- Collects up to 500 mL of distillate under a condenser, under vacuum.
- Datum: the centre of the condenser's ground ball, S35/20: sphere 34.9 mm, bore 19 mm, pointing down.
- Clamp: a fork 2.5 mm thick bears on the underside of the joint. Its opening is 29 mm wide, and its upper face lies 14.5 mm below the datum. It slides in from the side.
- Room: 145 mm below the datum, and 115 mm across at the bulb.
- The condenser may lean 16° from upright.
- Load: 11 N with the densest charge; 1 bar from outside.
- Solvents, machine washing, autoclave at 121 °C.
- Made at 800 a year.

The distillate must stay clean and visible, so the receiver is borosilicate glass 3.3, lathe-worked, annealed and ground in the cup.

A round bulb is the best shape against vacuum. With 105 mm outside and a 2 mm wall it sees 0.1 × 51.5 / (2 × 2) = 1.3 MPa of compression, and it holds 540 mL.

The cup is ground to the ball's 17.46 mm radius. It ends 2 mm below the ball's centre, short of a half sphere, so the receiver drops straight off. Its outside is a concentric sphere of 20.5 mm radius, which meets the fork's edge at exactly 14.5 mm below the centre. The clamp therefore bears evenly while the receiver swings up to about 5° in the fork. Beyond that the neck meets the fork's lower edge, 17 mm below the centre: 13 / cos 5° + 17 × tan 5° = 14.5 mm, half the opening. Under a condenser that leans 16° the receiver can't hang plumb, and must be clamped in line with it.

The neck is 26 mm across, which lets the fork pass, and has a 22 mm bore, wider than the ball's. The bulb's lowest point is 129.5 mm below the datum, within the room given.

The part in CadQuery (millimetres):

```python
"""Receiver, upright; the ball's centre, the brief's datum, lies on the axis at z = 267."""

from math import atan2, hypot, pi, sqrt, tan
import cadquery as cq

GLASS_WALL = 2
BALL_Z, BALL_R, STEM_R, RECEIVER_Z, RECEIVER_R = 267, 17.46, 13, 190, 52.5  # S35/20
CUP_R = 20.5
NECK_FILLET = 3


def on_ball(z, r, x, side):
    return x, z + side * sqrt(r * r - x * x)


def filled(bulb, neck, cup, rim):
    """An open profile, closed to the axis and revolved."""
    shoulder = on_ball(RECEIVER_Z, bulb, neck + 4, 1)
    corner_z = on_ball(RECEIVER_Z, bulb, neck, 1)[1] + 0.2

    # Tangent points of the fillet between the shoulder and the neck
    dx, dz = shoulder[0] - neck, shoulder[1] - corner_z
    length = hypot(dx, dz)
    setback = NECK_FILLET / tan((pi / 2 - atan2(dz, dx)) / 2)

    return (
        cq.Workplane("XZ")
        .moveTo(0, RECEIVER_Z - bulb)
        .threePointArc((bulb, RECEIVER_Z), shoulder)
        .lineTo(neck + setback * dx / length, corner_z + setback * dz / length)
        .tangentArcPoint((neck, corner_z + setback), relative=False)
        .lineTo(*on_ball(BALL_Z, cup, neck, -1))
        .threePointArc(
            on_ball(BALL_Z, cup, 0.85 * cup, -1),
            (sqrt(cup**2 - rim**2), BALL_Z - rim),
        )
        .lineTo(0, BALL_Z - rim)
        .close()
        .revolve(360, (0, 0, 0), (0, 1, 0))
    )


outer = filled(RECEIVER_R, STEM_R, CUP_R, 2)
inner = filled(RECEIVER_R - GLASS_WALL, STEM_R - GLASS_WALL, BALL_R, 1)

result = outer.cut(inner)
```
